Silver bars, 200 mm long and 21 high, ride crosswise on a belt toward a machine. One side guide keeps them straight and also lets a stopping pad through.

Datum: belt surface, at the first of two cross bars above it; x runs outward along the belt.

- Cross bars lie over the guide at x = 0 and x = 178, undersides 43 mm above the belt. They are 8 thick and take countersunk M4 screws from above, 108 mm from the belt's centreline.
- The guiding face is 102 mm from the belt's centreline. There are 26 mm of room behind it.
- The pad is 15 mm in diameter, centred at x = 58, 14 above the belt. It rests 1 mm behind the guiding face and moves 10 mm across.
- Bars are to be guided from x = -20 to at least x = 350.
- Bars rub along it with up to 12 N and must not be scratched.
- 12 a year.

Silver scratches easily, so the guide is acetal, which is softer and slides well. A stock strip of 12 × 40 needs only sawing, drilling and tapping.

Hung from the cross bars at 43 mm, the 40 mm strip ends 3 mm above the belt. It cannot rub there, and a 21 mm bar cannot slip under it. It is 418 long, from x = -30 to 388. The 12 mm thickness leaves room behind it and gives walls of 4 mm beside the M4 threads. These are cut 14 mm deep into the upper edge at x = 0 and 178.

The pad passes through a 17 mm hole, with 1 mm of play all round. The hole's centre is 11 mm above the lower edge, which leaves 2.5 mm of acetal below it. That is thin, but the pad does not bear on it.

CAD program (FreeCAD, mm):

```python
"""Gate guide.

x = 0 is the axis of the machine's dial, 512 inward of the first cross bar. y = 0 is the middle of the
thickness, and the guiding face is at y = 6. z = 0 is the upper edge, 43 above the belt.
"""

import FreeCAD as App
import Part
from FreeCAD import Vector

PITCH = {3: 0.5, 4: 0.7, 5: 0.8, 6: 1, 8: 1.25, 10: 1.5, 12: 1.75, 16: 2}  # ISO metric coarse
DOWN = Vector(0, 0, -1)
NORTH = Vector(0, 1, 0)


def holes(screws, d, depth):
    """Holes of diameter d from the screws' seats down to depth."""
    return [Part.makeCylinder(d / 2, depth, screw, DOWN) for screw in screws]


def blind_threads(screws, m, depth):
    """Tapped holes that end depth under the screws' seats; the drill goes three pitches further."""
    return holes(screws, m, depth) + holes(screws, round(m - PITCH[m], 1), depth + 3 * PITCH[m])


DECK = 1065
BRIDGE_X = (512, 690)
BRIDGE_Z = 1108
BRIDGE = (16, 8)
RAIL_X, RAIL_Y = (482, 900), (102, 114)
SIDE_GUIDE_SCREWS = [Vector(x, 0, BRIDGE[1]) for x in BRIDGE_X]
GATE_X = 570
GATE_Z = DECK + 14
GATE_PAD = (15, 15)


def make_side_guide(gate=False):
    length = RAIL_X[1] - RAIL_X[0]
    thickness = RAIL_Y[1] - RAIL_Y[0]
    bottom = DECK + 3 - BRIDGE_Z
    guide = Part.makeBox(length, thickness, -bottom, Vector(RAIL_X[0], -thickness / 2, bottom))
    cuts = blind_threads(SIDE_GUIDE_SCREWS, 4, BRIDGE[1] + 14)
    if gate:
        start = Vector(GATE_X, -thickness / 2 - 1, GATE_Z - BRIDGE_Z)
        cuts.append(Part.makeCylinder((GATE_PAD[0] + 2) / 2, thickness + 2, start, NORTH))
    for tool in cuts:
        guide = guide.cut(tool)
    return guide.removeSplitter()


result = make_side_guide(gate=True)
Part.show(result)
```
